The extractor of an ion source is a turned neck held by a disc. This is the disc, at 410 V. Datum: beam axis, and the disc's underside.

- Neck (304L): a 5.17 mm stub passes up through the disc; a land 7.5 mm across bears on the underside. Around the land the neck widens to 11.5 mm, 0.5 mm lower.
- Two M2 x 6 screws at y = ±5.5 come down through 3.76 mm of plate and spacer, and must find their thread in the disc without standing out below.
- Spacers 5.3 mm across rest on the top.
- Earthed screw heads, 5 mm across, at x = ±12.2, level with the top face. Keep 1.0 mm clear.
- Below, at 320 V: a can's roof, 2.9 mm down.
- Disc and neck weigh 5 g; knocks reach 30 g.
- No trapped air; 10⁻⁵ mbar.
- 600 a year.

The screws have 2.24 mm left when they reach the disc, so it is 2.3 mm thick: more than one diameter of M2 thread, and nothing stands out below.

Tapped holes go right through. Their lower ends open into the 0.5 mm gap above the neck's wide part, so no air is trapped. The 5.2 mm bore is reamed to fit the stub with 0.03 mm of play.

At 15.7 mm in diameter the disc leaves 1.35 mm of metal outside the threads, above its chamfer, and 1.85 mm to the earthed screw heads. A 0.8 mm chamfer takes away the sharp lower corner that would face the can.

It is turned from 304L bar, the same steel as the neck, so the two can be tacked together by welding. The holes are tapped in a jig.

The model, in OpenSCAD:

```openscad
// Extractor disc.

$fn = 96;

disc_d = 15.7;
disc_t = 2.3;
disc_chamfer = 0.8;
disc_bore = 5.2;
hex_pitch = 11;
m2 = 2;
hexes = [[0, -hex_pitch / 2], [0, hex_pitch / 2]];
eps = 0.01;

module disc_blank() {
    r = disc_d / 2;
    rotate_extrude()
        polygon([
            [0, 0],
            [r - disc_chamfer, 0],
            [r, disc_chamfer],
            [r, disc_t],
            [0, disc_t]
        ]);
}

module hole(d) {
    translate([0, 0, -eps])
        cylinder(d = d, h = disc_t + 2 * eps);
}

module disc() {
    difference() {
        disc_blank();
        hole(disc_bore);
        for (p = hexes)
            translate(p)
                hole(m2);
    }
}

disc();
```
